The soft carrying handle of a window robot needs something inside that takes the pull and brings it back to its arch after each lift.

- The handle's soft body is 2.2 mm thick. Along x it runs from -96.5 to 75.0 mm. It is 29 mm wide between x = -82 and 61.2, and 26 mm wide beyond.
- Its middle plane is level at both ends and arches by 3.5 mm between them.
- It lies in a channel in the robot's top, and its ends run under two caps: the end cap's mouth is at x = -82.3, the button cap's at x = 61.5.
- It slides on posts of 4.9 mm at (-85.5, ±8) and (64.7, ±8), by 6.4 mm at the left end and 5.6 mm at the right, each time toward the middle.
- A push button of 15.7 mm at (79.5, 0) must stay free.
- A hand pulls with 100 N; the handle's legs then carry 92 N each.
- The body is moulded round this piece and must not creep along it.
- Damp air and wet hands. 100,000 a year.

The piece must be strong in tension yet bend easily, which calls for a thin spring strip. I take 301 stainless, because the slots leave its edges bare to the damp, and blank it from strip 0.3 mm thick.

It is 24.4 mm wide, so 0.8 mm of soft cover stays on each side of the tongues. The narrowest section lies across two slots of 5.2 mm: (24.4 - 10.4) × 0.3 = 4.2 mm², and 92 N gives 22 MPa there. Behind the slots the steel is 2 mm wide, but only 1.5 mm beside the button, where it sees about 270 MPa in bending. Thickness is therefore settled by bending. At 1,000 MPa the strip can be bent to a radius of 190,000 × 0.15 / 1,000 = 29 mm, which suits the edge of a hand. At full pull it may bend more tightly at the caps' mouths, which is to be tested.

The slots reach outward from the posts by 6.4 and 5.6 mm, and steel bears on the posts at the end of the travel. The strip is rolled to its arch and kneed where the level tongues begin. Four holes of 5 mm along the arch let the soft material through, which locks it in place.

The model, in build123d:

```python
"""Strap core."""

from functools import cache
from math import asin, cos, degrees, tan
from build123d import *

DRAFT = 1
CHANNEL_Z = 53.3
TOP_Z = 59
CAP_END = 98.3
BUTTON_CAP_L = 36.8
END_CAP_L = 16
CAP_WALL = 1.5
STRAP_W, STRAP_T = 29, 2.2
TONGUE_W, STRAP_SLIDE = 26, (6.4, 5.6)  # under end cap and button cap; drawn out, the strap clears the channel by 21 over a hand's width
CORE_T, CORE_COVER, CORE_KNEE, CORE_LAND, CORE_HOLE, CORE_HOLE_X = 0.3, 0.8, 4, 1.5, 5, (-60, -20, 20, 60)
BUTTON_X = 79.5
BUTTON_D = 15.7
CAP_POST_D = 4.8
CAP_POST_Y = 8
CAP_POST_IN = 3.2
BUTTON_CAP_POSTS = [(x, y) for x in (CAP_END - BUTTON_CAP_L + CAP_POST_IN, 93) for y in (-CAP_POST_Y, CAP_POST_Y)]
END_CAP_POST_X = CAP_END - END_CAP_L + CAP_POST_IN


def discs(d, *places):
    with BuildSketch() as sketch:
        with Locations(*(places or [(0, 0)])):
            Circle(d / 2)
    return sketch.sketch


def slab(x0, x1, y0, y1, r=0, places=((0, 0),)):
    with BuildSketch() as sketch:
        with Locations(*places):
            with Locations(((x0 + x1) / 2, (y0 + y1) / 2)):
                RectangleRounded(abs(x1 - x0), abs(y1 - y0), r) if r else Rectangle(abs(x1 - x0), abs(y1 - y0))
    return sketch.sketch


def pad(sketch, z0, z1, draft=DRAFT, plane=Plane.XY, mode=Mode.ADD):
    """Extrudes a sketch from z0 to z1 on a plane; it narrows by the draft as it goes."""
    body = extrude(sketch, abs(z1 - z0), dir=(0, 0, 1), taper=draft, mode=Mode.PRIVATE)
    solids = [solid if z1 > z0 else solid.mirror(Plane.XY) for solid in body.solids()]
    add([plane.location * Pos(0, 0, z0) * solid for solid in solids], mode=mode)


def pocket(sketch, z0, z1, draft=DRAFT, plane=Plane.XY):
    pad(sketch, z0, z1, draft, plane, Mode.SUBTRACT)


FLANK = Plane.XZ  # sketches in (x, z), pads along -y
STRAP_X = (CAP_WALL + 0.3 - CAP_END, END_CAP_L - CAP_END, CAP_END - BUTTON_CAP_L, BUTTON_X - 4.5)  # tip, cap, cap, tip
ARCH_X, ARCH_HALF, ARCH_RISE = (STRAP_X[1] + STRAP_X[2]) / 2, (STRAP_X[2] - STRAP_X[1]) / 2 - 0.3, TOP_Z - CHANNEL_Z - STRAP_T
ARCH_R = (ARCH_HALF**2 + ARCH_RISE**2) / (2 * ARCH_RISE)
ARCH_SLOPE, CORE_Z = asin(ARCH_HALF / ARCH_R), CHANNEL_Z + STRAP_T / 2
CORE_R = (ARCH_HALF / cos(ARCH_SLOPE) - CORE_LAND) / tan(ARCH_SLOPE)


def tongues(inset):
    """The strip that runs on under both caps. Its slots round their posts let the strap draw out at both ends when it is lifted."""
    with BuildSketch() as plan:
        add(slab(STRAP_X[0], STRAP_X[3], inset - TONGUE_W / 2, TONGUE_W / 2 - inset, 2))
        add(discs(BUTTON_D + 0.5, (BUTTON_X, 0)), mode=Mode.SUBTRACT)
        for way, post, slide in zip((-1, 1), (END_CAP_POST_X, BUTTON_CAP_POSTS[0][0]), STRAP_SLIDE):
            with Locations(*[(way * (post + slide / 2), y) for y in (-CAP_POST_Y, CAP_POST_Y)]):
                SlotCenterToCenter(slide, CAP_POST_D + 0.4, mode=Mode.SUBTRACT)
    return plan.sketch


@cache
def make_strap_core():  # a sprung strip inside the strap keeps its arch, and takes its pull to the posts
    apex = CORE_Z + ARCH_HALF * tan(ARCH_SLOPE)
    crown = apex - CORE_R * (1 / cos(ARCH_SLOPE) - 1)
    with BuildSketch() as side:
        with BuildLine():
            FilletPolyline((STRAP_X[0], CORE_Z), (ARCH_X - ARCH_HALF, CORE_Z), (ARCH_X, apex), (ARCH_X + ARCH_HALF, CORE_Z), (STRAP_X[3], CORE_Z), radius=(CORE_KNEE, CORE_R, CORE_KNEE))
            offset(amount=CORE_T / 2)
        make_face()
    with BuildPart() as core:
        pad(side.sketch, -STRAP_W, STRAP_W, 0, FLANK)
        pad(tongues(CORE_COVER), CHANNEL_Z, TOP_Z, 0, mode=Mode.INTERSECT)
        for x in CORE_HOLE_X:
            pocket(discs(CORE_HOLE), 1, -1, 0, Plane(Pos(ARCH_X, 0, crown - CORE_R) * Rot(0, degrees(x / CORE_R), 0) * Pos(0, 0, CORE_R)))
    return core.part


result = make_strap_core()
```
